Under a linear guide's block we hang a sprung probe head, and this part connects the two. The datum is the middle of the block's downward face, 44 mm along the scan (x) and 47 mm across (y, rear positive). The face has four 4.3 mm through holes at x = ±15, y = ±19.

At the front pair hang two 8 mm tubes. Each has an M6 x 0.5 stud that rises 4.8 mm above the tube's end, and a 3.5 mm rod slides up through the stud into the block. At the rear pair, M4 screws come from below and pass through the block into posts.

If the head catches, each tube takes 20 N along x, 96 mm below its upper end. Raised feet pass close by, so stay within 50 x 50 mm. Two a year, splashed in use.

The studs set the thickness. At 5 mm the plate takes the whole 4.8 mm stud and keeps it 0.2 mm short of the guide block, so the plate still lies flat.

The front holes are threaded M6 x 0.5 and the rear ones are 4.5 mm clearance. No screw can go at the front, because the rods slide there, so the plate's two sides carry the front load back. A caught head gives 2 x 20 x 96 = 3,840 N mm, or 128 N down on one front hole, 30 mm apart from the other. Each side is 8.5 x 5 mm beside the window, and over 30 mm that makes about 110 MPa at most. Aluminium 6061-T6 takes it.

The plate is 47 mm square with cut corners. The 30 x 22 mm window removes over a quarter of its mass. It is milled from plate.

The part in build123d (millimetres):

```python
"""Carriage plate. Zero in the middle of its lower face, 5 mm below the guide block's face; z points up."""

from build123d import *

CLEAR = {2: 2.4, 3: 3.4, 4: 4.5, 5: 5.5}
POST_X, POST_Y = 15, 19
POST_SPOTS = [(s * POST_X, t * POST_Y) for t in (-1, 1) for s in (-1, 1)]
PLATE_W, PLATE_T, PLATE_CORNER = 47, 5, 3.5
PLATE_WINDOW, PLATE_WINDOW_R = (30, 22), 6  # lightening
UPPER_STUD = 6
DOWN = (Align.CENTER, Align.CENTER, Align.MAX)


def at(origin, z_dir=(0, 0, 1), x_dir=None):
    return Location(Plane(origin, x_dir=x_dir, z_dir=z_dir))


def spots(points, z, up=1):
    """Hole mouths on the face at height z that looks up (1) or down (-1)."""
    return Locations(*[at((x, y, z), (0, 0, up)) for x, y in points])


def bore(d, depth, lead_in=0.0):
    Cylinder(d / 2, depth, align=DOWN, mode=Mode.SUBTRACT)
    if lead_in:
        Cone(d / 2, d / 2 + lead_in, lead_in, align=DOWN, mode=Mode.SUBTRACT)


def octagon(width, corner):
    with BuildSketch() as sketch:
        Rectangle(width, width)
        chamfer(sketch.vertices(), corner)
    return sketch.sketch


with BuildPart() as part:
    extrude(octagon(PLATE_W, PLATE_CORNER), PLATE_T)
    with BuildSketch():
        RectangleRounded(*PLATE_WINDOW, PLATE_WINDOW_R)
    extrude(amount=PLATE_T, mode=Mode.SUBTRACT)
    with spots(POST_SPOTS[:2], PLATE_T):
        bore(UPPER_STUD, PLATE_T)
    with spots(POST_SPOTS[2:], PLATE_T):
        bore(CLEAR[4], PLATE_T)

result = part.part
```
